- The body of a 35 g toy quadcopter: it should read as a twin-finned fighter jet, unpainted, and take falls of 1 m.
- Datum: floor under rotor centre; x forward, y left, z up; mm.
- Four 40 mm propellers turn at (±46,0) and (0,±38), blades near z 25.5. They need a guard all round.
- A cross frame enters from below: hub 38.6×22.8 with 4.2 ears at ±(15.5,13.4), top z 21.6; arms up to 4.2 wide, top z 21. Its lowest points are at z 2 and must clear the floor. Behind the hub a shelf 17.8 wide runs on to x −27.3, top z 15.5.
- A cover 31.4×21.6 clamps the body from above, seated at z 27.8, with ears 6 across and bosses 5.2 across at (±12.7,±9.6) and a 28×17.6 well between them.
- A battery latch at x −27 to −23, y 11.4, z 8.4 to 11.2 swings outward and must be stopped after 2.
- The battery, 20.2 wide over its tabs, hangs under the hub from x −25.8 to 11, z 4 to 13.2. It slides 6 back and drops out, and the body must leave that way open.
- At most 255×190×55 and 7 g. Tools open vertically. 100,000 a year.

Seven grams for a body this size rules out a plastic shell, so it is solid expanded polypropylene, steamed in a mould that parts along the middle of the wing. At 55 g/L it should weigh about 6 g.

The wings are 5.2 mm thick with 1.6 mm edge radii. The openings are 46.5 mm across at their narrowest, 3.25 mm clear of the blades, and widen both ways from there for draft. Beside the nose and wing rotors the upper skin falls to as little as z 22.3, and the blades turn at 25.5, about 3 mm above it. So these three openings have a rim, 4 mm thick at its top and raised to z 27, which runs out into the higher skin toward the hub. The panel lines end at its foot. It adds about 0.2 g, which the 7 g allow. Round the tail rotor the skin itself lies above z 26 and needs no rim. A belly deepens the middle round the frame.

Fins, nozzles and canopy are part of the moulding. The fins taper from 7 to 4.8 mm and draw upward. Grooves 0.7 mm deep give the panel lines that paint would otherwise give.

Between hub and cover 6.2 mm of foam remains to be clamped. Three feet reach the floor, one under the nose and two under the fins. A fourth, shorter pad stands 2 mm outside the latch and stops it.

The model, in build123d:

```python
"""Airframe."""

from functools import cache
from math import cos, radians, sin, tan
from build123d import *

LONG_ARM = 46  # nose and tail rotor from the middle
SHORT_ARM = 38  # wing rotors
OPENING_D = 46.5
OPENING_WAIST = 21.5  # height at which the openings are narrowest
RIM_TOP = 27  # round the nose and wing rotors, higher than their blades
RIM_T = 4  # at its top
FOAM_DRAFT = 1.5
WING_T = 5.2
WING_EDGE_R = 1.6
SKIN_SPANS = (0, 20, 40, 62, 96)
SKIN_ROWS = [  # x, then the height of the upper skin at each span
    (-102, 25.8, 25.5, 24.6, 22.5, 17.5),
    (-65, 26.8, 26.4, 25.4, 23.2, 18),
    (-32, 28.6, 27.5, 25.7, 23, 17.5),
    (0, 29.3, 27.8, 25.4, 22.8, 17),
    (32, 28.4, 26.2, 22.5, 19.5, 15),
    (64, 25.8, 23, 19, 16, 12),
    (96, 24, 21.5, 18, 15, 11),
    (125, 24, 21.5, 18, 15, 11),
    (154, 24, 21.5, 18, 15, 11),
]
PLANFORM = [  # left half from nose to tail: x, y, corner radius
    (98, 4, 2), (71.5, 27.6, 6), (38.5, 40.3, 4), (4.8, 83.5, 6), (-23, 83.5, 5), (-33, 73.7, 5),
    (-42.3, 37, 3), (-48, 37, 3), (-64, 54.6, 4), (-88, 54.6, 2.2), (-78.3, 15, 2), (-82, 9, 2),
]
BELLY_PLAN = [(86, 6, 6), (68, 26, 8), (42, 37.5, 10), (22, 28.5, 20), (-22, 26.5, 14), (-46, 19, 6)]  # left half: x, y, corner radius
BELLY_KEEL = [(-50, 24.5), (-41, 19.5), (-28, 15), (-8, 14.5), (24, 14.3), (53, 10.5), (72, 14.5), (94, 18.5)]  # x, height of the underside
BELLY_PLAN_Z = 18
BELLY_DRAFT = 3
BELLY_R = 3
BOOM_AXIS = 20.6
BOOM_ROWS = [(64, 11.5, 25.3, 15), (78, 10.9, 26.2, 15.6), (92, 10.1, 27.2, 16.6), (106, 9.1, 27.7, 16.5), (120, 7.8, 27.6, 15.2), (133, 6.3, 26.8, 15)]  # x, half width, top, underside
CANOPY_BASE = 23
CANOPY_ROWS = [(64, 4.6, 27), (72, 6, 30), (81, 7.4, 32.3), (92, 8.3, 33.4), (104, 8, 33), (114, 6.8, 31.3), (121, 5, 29.2), (127, 2.6, 26.4)]  # x, half width, top
NOSE_TIP = 141.5
RADOME = [(120, 5.2), (130, 5.4), (136, 4.9), (139.8, 3)]  # x, radius
RADOME_SEAM = [(129.5, 0), (126.5, 2.4), (129.8, 4.8), (128, 9)]  # saw-tooth step, left half
ENGINE_Y = 10.3
ENGINE_Z = 24.3
NACELLE_D = 15.4
NACELLE_FRONT = -60
NACELLE_END = -82.5
ENGINE_WEB = (-82.3, 17.5, 27.2)  # between the nacelles: its end, underside and top
NOZZLE_D = (13.4, 12.2)  # at the root and at the end
NOZZLE_END = -89.5
NOZZLE_EDGE_R = 1.2
FLUTE_PLACES = (-5, -2, 2, 5)
FLUTE_W = 1.2
FLUTE_DEPTH = 0.6
FIN_Y = 28.8
FIN_TOP = 50
FIN_PROFILE = [(-28.3, 26), (-40.3, FIN_TOP), (-56.5, FIN_TOP), (-60, 47), (-63.6, 26)]
FIN_T = (7, 4.8)  # at the root and at the top
FIN_CORNER_R = 2
FIN_EDGE_R = 0.6
FIN_GROOVES = (-45.5, -54)
FIN_VENTS = (-43.6, -53)  # marks of the steam vents: a shallow disc with four pips
FIN_VENT = (3.4, 0.2)  # diameter and depth
FIN_PIP_D = 0.6
PLINTH_X = -45.3
PLINTH = (38, 8.8)
PLINTH_TOP = 28.8
PLINTH_R = 1.4
FEET = [(-30, 31.5, 6, 13), (-30, -31.5, 6, 13), (86, 0, 9, 6)]  # x, y, length and width of the sole
FOOT_DRAFT = 2
FOOT_R = 2.5
GROOVE_W = 1.5
GROOVE_DEPTH = 0.7
PANEL_LINES = [
    [(-27, 38.7), (-36.6, 38.7), (-28.6, 69.8), (-19.7, 78.5), (-4.5, 78.5), (-0.7, 75.4), (8.4, 75.4), (14, 68), (8.5, 57.5)],
    [(-27, 38.7), (-18.8, 69.8), (-10.7, 78.5)],
    [(-28.6, 69.8), (-18.8, 69.8)],
    [(-34, 48.9), (-24.3, 48.9)],
    [(-29.2, 48.9), (-23.7, 69.8)],
    [(0, 75.4), (0, 59)],
    [(13, 55.5), (22.8, 56.2), (46, 26), (38.3, 26), (26.2, 38.2), (30.1, 46.7)],
    [(-76.2, 20.8), (-84.3, 51.4), (-65.3, 51.4), (-50.8, 35)],
    [(-74.8, 34.9), (-77.8, 46.3), (-67.8, 46.3), (-58.7, 34.9), (-74.8, 34.9)],
    [(57, 18.5), (67, 21), (71, 15.3), (74, 16), (75, 19), (77.5, 19), (84, 13), (83, 11.8), (78.5, 11.8), (77, 12.8), (65, 10.8)],
]
RIVET_D = 1
RIVETS = [(-37.3, 49.3), (-34.3, 59.5), (-31, 68.5), (-30.5, 53.3), (-26.5, 51.8), (-23.8, 58.2), (-21.6, 67), (-21, 80.4), (-13.2, 80.6),
          (-4.7, 80.6), (44.5, 35), (50.5, 31), (-32, 35.8), (-78.8, 39.5), (-74.6, 25), (-72, 48.9),
          (-26, 66), (-40.2, 40.5), (-54.3, 35), (-59.5, 40.8), (-72.4, 20), (19.5, 59.5)]
SPINE_PROFILE = [(6.2, 30.4), (7, 29.7), (8.3, 29.7), (9, 29)]  # y, z from the crown outward
SPINE_BLEND_R = 1
SPINE_L = 52
COVER_L = 31.4
COVER_W = 21.6
COVER_SEAT = 27.8
COVER_GAP = 0.25
COVER_WELL = (28, 17.6)  # through the foam under the cover, for plunger, key and aerial
COVER_SCREWS = (25.4, 19.2)
EAR_D = 6
COVER_BOSS_D = 5.2
COVER_SCREW_SEAT = 26
WALL = 1
DRAFT = 1
SPLIT = 16.8  # where upper and lower frame meet
HUB = (38.6, 22.8)
HUB_R = 2.5
ROOF_TOP = 21.6
TRAY_UNDER = 13.4
SHOULDER_W = 4.2
SHOULDER_TOP = 21
FRAME_SCREWS = [(15.5, 13.4), (-15.5, -13.4)]
FRAME_EAR_D = 4.2
BOARD_Z = 15
LID_T = 0.95
PACK_W = 17.8
PACK_PLAY = 0.25  # over the pack and on each side of it
PACK_TOP = TRAY_UNDER - PACK_PLAY
PACK_SEAM = PACK_TOP - LID_T
LATCH_ROOT = -10.5
LATCH_TAB = (4.3, 2.8)  # length and depth of its finger tab
LATCH_ROOM = 2  # for its swing
LATCH_STOP = (-23, 17, 12, 11)  # x, y, length and width of a pad under the belly that ends the swing before the arm yields
ROTORS = {"nose": (LONG_ARM, 0, 180), "right": (0, -SHORT_ARM, 90), "tail": (-LONG_ARM, 0, 0), "left": (0, SHORT_ARM, -90)}  # x, y, heading to the hub
PODS = {name: Location((x, y, 0), (0, 0, heading)) for name, (x, y, heading) in ROTORS.items()}
SKIRT_UNDER = PACK_SEAM - WALL
UP = (Align.CENTER, Align.CENTER, Align.MIN)


def slope(degrees):
    return tan(radians(degrees))


def level(z):
    return Plane.XY.offset(z)


def both_sides(points):
    """An outline from the points of its left half."""
    return [*points, *[(x, -y) for x, y in reversed(points) if y]]


def corners(size):
    return [(sx * size[0] / 2, sy * size[1] / 2) for sx in (1, -1) for sy in (1, -1)]


def drafted(plan, z0, z1, angle):
    """The plan, true at height z0, drawn to z1; a positive angle narrows it on the way."""
    prisms = []
    for face in plan.faces():
        with BuildPart() as prism:
            extrude(level(z0) * face, amount=z1 - z0, dir=(0, 0, 1))
            draft(prism.faces().filter_by(Plane.XY, reverse=True), level(z0), angle if z1 > z0 else -angle)
        prisms += prism.solids()
    return Part(prisms)


def hull(rows):
    """A smooth body along X through oval sections: x, half width, widest line, top and underside."""
    with BuildPart() as body:
        for x, half, mid, top, under in rows:
            turns = [radians(30 * k - 90) for k in range(12)]
            points = [Vector(half * cos(t), mid + sin(t) * (top - mid if sin(t) > 0 else mid - under)) for t in turns]
            with BuildSketch(Plane.YZ.offset(x)):
                with BuildLine():
                    add(Edge.make_spline(points, periodic=True, parameters=list(range(13))))
                make_face()
        loft()
    return body.part


def rounded_plan(half):
    """An outline from the corners of its left half, each with its radius."""
    outline = half + [(x, -y, r) for x, y, r in reversed(half)]
    with BuildSketch() as plan:
        Polygon(*[(x, y) for x, y, r in outline], align=None)
        for x, y, r in outline:
            fillet(plan.vertices().sort_by_distance((x, y, 0))[0], r)
    return plan.sketch


@cache
def skin():
    """The airframe's upper surface, carried on past its outline."""
    grid = [[(x, y, heights[SKIN_SPANS.index(abs(y))]) for y in sorted({*SKIN_SPANS, *(-y for y in SKIN_SPANS)})] for x, *heights in SKIN_ROWS]
    return Face.make_surface_from_array_of_points(grid, min_deg=3, max_deg=3)


def under_skin(depth=0):
    """All that lies deeper than depth under the skin."""
    return Solid.extrude(Pos(0, 0, -depth) * skin(), (0, 0, -FIN_TOP))


def wing_plate():
    with BuildPart() as plate:
        extrude(rounded_plan(PLANFORM), amount=FIN_TOP)
        add(under_skin(), mode=Mode.INTERSECT)
        add(under_skin(WING_T), mode=Mode.SUBTRACT)
        fillet([edge for face in plate.faces().sort_by(SortBy.AREA)[-2:] for edge in face.edges()], WING_EDGE_R)
    return plate.part


def panel_lines():
    with BuildPart() as lines:
        with BuildSketch() as plan:
            for line in PANEL_LINES:
                for a, b in zip(line, line[1:]):
                    SlotCenterPoint((Vector(a) + Vector(b)) / 2, b, GROOVE_W)
            mirror(plan.sketch, about=Plane.XZ)
        extrude(amount=FIN_TOP)
        add(under_skin(GROOVE_DEPTH), mode=Mode.SUBTRACT)
        with Locations(*[skin().find_intersection_points(Axis((x, y, 0), (0, 0, 1)))[0][0] for x, y in both_sides(RIVETS)]):
            Cylinder(RIVET_D / 2, 2 * GROOVE_DEPTH)
    return lines.part


def nose():
    with BuildPart() as boom:
        add(hull([(x, half, BOOM_AXIS, top, under) for x, half, top, under in BOOM_ROWS]))
        with BuildSketch():
            Polygon(*both_sides([*RADOME_SEAM, (NOSE_TIP, RADOME_SEAM[-1][1])]), align=None)
        extrude(amount=FIN_TOP, dir=(0, 0, 1), mode=Mode.SUBTRACT)
        with BuildSketch(Plane.XZ):  # radome
            with BuildLine():
                Spline(*[(x, BOOM_AXIS - r) for x, r in RADOME], (NOSE_TIP, BOOM_AXIS), tangents=((1, 0), (0, 1)))
                Polyline((NOSE_TIP, BOOM_AXIS), (RADOME[0][0], BOOM_AXIS), (RADOME[0][0], BOOM_AXIS - RADOME[0][1]))
            make_face()
        revolve(axis=Axis((0, 0, BOOM_AXIS), (1, 0, 0)))
        add(hull([(x, half, CANOPY_BASE, top, 2 * CANOPY_BASE - min(top, BOOM_ROWS[2][2])) for x, half, top in CANOPY_ROWS]))
    return boom.part


def nozzle_cone(depth):
    root, end = (d / 2 - depth for d in NOZZLE_D)
    with BuildPart() as cone:
        with BuildSketch(Plane.XZ) as section:
            Polygon((NACELLE_END, 0), (NACELLE_END, -root), (NOZZLE_END, -end), (NOZZLE_END, 0), align=None)
            fillet(section.vertices().sort_by_distance((NOZZLE_END, -end, 0))[0], NOZZLE_EDGE_R)
        revolve(axis=Axis.X)
    return cone.part


def engine():
    with BuildPart() as flutes:
        with Locations(*[(NACELLE_END, y, 0) for y in FLUTE_PLACES]):
            Box(NACELLE_END - NOZZLE_END, FLUTE_W, NACELLE_D, align=(Align.MAX, Align.CENTER, Align.CENTER))
        add(nozzle_cone(FLUTE_DEPTH), mode=Mode.SUBTRACT)
    with BuildPart() as nacelle:
        with BuildSketch(Plane.YZ.offset(NACELLE_END)):
            Circle(NACELLE_D / 2)
        extrude(amount=NACELLE_FRONT - NACELLE_END)
        fillet(nacelle.faces().sort_by(Axis.X)[0].edges(), FLUTE_DEPTH)
        add(nozzle_cone(0) - flutes.part)
    return nacelle.part


def fin_section(depth):
    root, top = (t / 2 - depth for t in FIN_T)
    with BuildSketch(Plane.YZ) as section:
        Polygon((root, FIN_PROFILE[0][1]), (top, FIN_TOP), (-top, FIN_TOP), (-root, FIN_PROFILE[0][1]), align=None)
    return section.sketch


def fin():
    with BuildPart() as grooves:
        with Locations(*[(x, 0, PLINTH_TOP - 2 * GROOVE_DEPTH) for x in FIN_GROOVES]):
            Box(GROOVE_W, 2 * PLINTH[1], FIN_TOP, align=UP)
        extrude(fin_section(GROOVE_DEPTH), amount=-NOZZLE_END, both=True, mode=Mode.SUBTRACT)
    with BuildPart() as blade:
        with BuildSketch(Plane.XZ) as profile:
            Polygon(*FIN_PROFILE, align=None)
            fillet(profile.vertices().filter_by_position(Axis.Y, PLINTH_TOP, FIN_TOP), FIN_CORNER_R)
        extrude(amount=FIN_T[0], both=True)
        extrude(fin_section(0), amount=-NOZZLE_END, both=True, mode=Mode.INTERSECT)
        fillet([e for side in blade.faces().sort_by(SortBy.AREA)[-2:] for e in side.edges() if e.center().Z > PLINTH_TOP], FIN_EDGE_R)
        with BuildSketch(level(FIN_TOP)):
            with Locations(*[(x, 0) for x in FIN_VENTS]):
                Circle(FIN_VENT[0] / 2)
                with PolarLocations(FIN_VENT[0] / 4, 4):
                    Circle(FIN_PIP_D / 2, mode=Mode.SUBTRACT)
        extrude(amount=-FIN_VENT[1], mode=Mode.SUBTRACT)
    with BuildPart() as fin:
        with BuildSketch(level(ENGINE_Z)):
            with Locations((PLINTH_X, 0)):
                RectangleRounded(*PLINTH, PLINTH_R)
        extrude(amount=PLINTH_TOP - ENGINE_Z, taper=FOAM_DRAFT)
        fillet(fin.faces().sort_by(Axis.Z)[-1].edges(), GROOVE_DEPTH)
        add(blade.part)
        add(grooves.part, mode=Mode.SUBTRACT)
    return fin.part


def engine_web():
    end, under, top = ENGINE_WEB
    with BuildPart() as web:
        with Locations((end, 0, under)):
            Box(NACELLE_FRONT - end, 2 * ENGINE_Y, top - under, align=(Align.MIN, Align.CENTER, Align.MIN))
        fillet(web.faces().sort_by(Axis.X)[0].edges().filter_by(Axis.Y), FLUTE_DEPTH)
    return web.part


def foot(length, width):
    with BuildSketch() as sole:
        RectangleRounded(length, width, FOOT_R)
    with BuildPart() as leg:
        add(drafted(sole.sketch, 0, COVER_SCREW_SEAT, -FOOT_DRAFT))
        fillet(leg.faces().sort_by(Axis.Z)[0].edges(), WING_EDGE_R)
    return leg.part


def underbody():
    """The belly, the three feet and the stop of the battery's latch, up to the middle of the wing."""
    with BuildPart() as body:
        extrude(rounded_plan(BELLY_PLAN), amount=COVER_SEAT)
        draft(body.faces().filter_by(Plane.XY, reverse=True), level(BELLY_PLAN_Z), -BELLY_DRAFT)
        with BuildSketch(Plane.XZ.offset(-LONG_ARM)):
            with BuildLine():
                Spline(*BELLY_KEEL)
                Polyline(BELLY_KEEL[-1], (BELLY_KEEL[-1][0], -WALL), (BELLY_KEEL[0][0], -WALL), BELLY_KEEL[0])
            make_face()
        extrude(amount=2 * LONG_ARM, mode=Mode.SUBTRACT)
        fillet(body.faces().filter_by(GeomType.EXTRUSION)[0].edges(), BELLY_R)
        add([Pos(x, y) * foot(length, width) for x, y, length, width in FEET])
        add(Pos(*LATCH_STOP[:2], SKIRT_UNDER - LATCH_TAB[1]) * foot(*LATCH_STOP[2:]))
        add(under_skin(WING_T / 2), mode=Mode.INTERSECT)
    return body.part


def spine_section(under):
    """The stepped back that runs through foam and cover alike, with its shoulders blended."""
    with BuildSketch(Plane.YZ) as section:
        Polygon((SPINE_PROFILE[-1][0], under), *SPINE_PROFILE[::-1], *[(-y, z) for y, z in SPINE_PROFILE], (-SPINE_PROFILE[-1][0], under), align=None)
        fillet([section.vertices().sort_by_distance((side * y, z, 0))[0] for y, z in SPINE_PROFILE[::2] for side in (1, -1)], SPINE_BLEND_R)
    return section.sketch


def cover_plan(grow=0):
    with BuildSketch() as plan:
        Rectangle(COVER_SCREWS[0], COVER_W + 2 * grow)
        Rectangle(COVER_L + 2 * grow, COVER_SCREWS[1])
        with Locations(*corners(COVER_SCREWS)):
            Circle(EAR_D / 2 + grow)
    return plan.sketch


def opening():
    r, lean = OPENING_D / 2, slope(FOAM_DRAFT)
    with BuildPart() as room:
        with BuildSketch(Plane.XZ):
            Polygon((0, 0), (r + lean * OPENING_WAIST, 0), (r, OPENING_WAIST), (r + lean * (FIN_TOP - OPENING_WAIST), FIN_TOP), (0, FIN_TOP), align=None)
        revolve(axis=Axis.Z)
    return room.part


def rims():
    """Rims that guard the blades of the nose and wing rotors, rooted in the wing; the openings are cut through them later."""
    r, lean = OPENING_D / 2, slope(FOAM_DRAFT)
    outer = r + lean * (RIM_TOP - OPENING_WAIST) + RIM_T
    with BuildPart() as rings:
        with Locations(*[(x, y) for name, (x, y, heading) in ROTORS.items() if name != "tail"]):
            Cone(outer + lean * RIM_TOP, outer, RIM_TOP, align=UP)
            Cylinder(r - WALL, RIM_TOP, align=UP, mode=Mode.SUBTRACT)
        add(under_skin(WALL), mode=Mode.SUBTRACT)
    return rings.part


def frame_pocket():
    """The room under the foam for hub, arms, shelf and the swing of the battery's latch."""
    gap = 2 * COVER_GAP
    with BuildSketch() as hub:
        RectangleRounded(HUB[0] + gap, HUB[1] + gap, HUB_R)
    with BuildSketch() as ears:
        with Locations(*FRAME_SCREWS):
            RectangleRounded(FRAME_EAR_D + gap, FRAME_EAR_D + 3 * gap, HUB_R / 2)
    with BuildSketch() as arms:
        Rectangle(2 * LONG_ARM, SHOULDER_W + gap)
        Rectangle(SHOULDER_W + gap, 2 * SHORT_ARM)
    with BuildSketch() as shelf:
        Rectangle(LONG_ARM, PACK_W + 2 * WALL + gap, align=(Align.MAX, Align.CENTER))
    with BuildSketch() as flanks:
        with Locations((LATCH_ROOT, 0)):
            RectangleRounded(LONG_ARM / 2, HUB[1] + 2 * LATCH_ROOM, HUB_R / 2, align=(Align.MAX, Align.CENTER))
    rooms = ((hub.sketch, ROOF_TOP), (ears.sketch, ROOF_TOP), (arms.sketch, SHOULDER_TOP + COVER_GAP), (shelf.sketch, SPLIT), (flanks.sketch, BOARD_Z))
    with BuildPart() as pocket:
        add([drafted(plan, ceiling, 0, -DRAFT) for plan, ceiling in rooms])
    return pocket.part


def cover_recess():
    with BuildSketch() as bosses:
        with Locations(*corners(COVER_SCREWS)):
            Circle((COVER_BOSS_D + COVER_GAP) / 2)
    with BuildSketch() as well:
        Rectangle(*COVER_WELL)
    with BuildPart() as recess:
        extrude(level(COVER_SEAT) * cover_plan(COVER_GAP), amount=WING_T)
        add([drafted(way.sketch, ROOF_TOP, COVER_SEAT, -DRAFT) for way in (bosses, well)])
    return recess.part


with BuildPart() as airframe:
    add([wing_plate(), underbody(), nose(), engine_web()])
    extrude(spine_section(COVER_SCREW_SEAT), amount=SPINE_L / 2, both=True)
    with Locations((0, ENGINE_Y, ENGINE_Z), (0, -ENGINE_Y, ENGINE_Z)):
        add(engine())
    with Locations((0, FIN_Y), (0, -FIN_Y)):
        add(fin())
    add(panel_lines(), mode=Mode.SUBTRACT)
    add(rims())  # after the panel lines, which end at them
    add([frame_pocket(), cover_recess(), *[pod * opening() for pod in PODS.values()]], mode=Mode.SUBTRACT)

result = airframe.part
```
